- A sliding gripper jaw needs a firm end to its travel. Two of these act together at each end.
- Datum: the frame's flat underside, from which the block hangs.
- Fixing points: two M5 threads, 20 mm apart across the travel.
- What strikes it: a steel horn 20 mm wide, its top 15 mm below the datum, through a rubber pad 40 x 10 x 3 mm that the block carries.
- Load: about 380 N per block from the air cylinder, arriving at up to 300 mm/s.
- Passing traffic: the jaw's top plate slides by 26.5 mm below the datum. Nothing may hang lower.
- Dusty hall, indoors.
- Yearly need: 400.

The horn starts 15 mm below the frame and the jaw's plate passes at 26.5, so the pad has to sit in between. A block 24 mm high puts a 10 mm pad at 14 to 24 mm down, which leaves 2.5 mm over the passing plate. Its 40 mm width matches the pad.

The push acts about 19 mm below the frame, so it tips the block with 380 x 19 = 7.2 N m. Over half of the 14 mm thickness that is about 1 kN, shared by two M5 screws. The arrival at 300 mm/s adds to this for a moment; the rubber softens it, and how far is to be tested.

Their heads sit in counterbores 9.5 mm wide and 7 deep, 2 mm below the surface, out of the plate's way. The block is sawn from 6061-T6 bar, and both counterbored holes are machined from one side.

The part in build123d (millimetres):

```python
"""Stop block, drawn upside down: z = 0 lies against the frame's underside, and z points to the floor."""

from build123d import *

CLEAR = {3: 3.4, 4: 4.5, 5: 5.5, 6: 6.6}
STOP_T, STOP_W, STOP_H, STOP_PITCH, STOP_SINK, STOP_SINK_D = 14, 40, 24, 20, 7, 9.5
UP = (Align.CENTER, Align.CENTER, Align.MIN)

with BuildPart() as part:
    Box(STOP_T, STOP_W, STOP_H, align=UP)
    with Locations([(0, s * STOP_PITCH / 2, STOP_H) for s in (-1, 1)]):
        CounterBoreHole(CLEAR[5] / 2, STOP_SINK_D / 2, STOP_SINK)

result = part.part
```
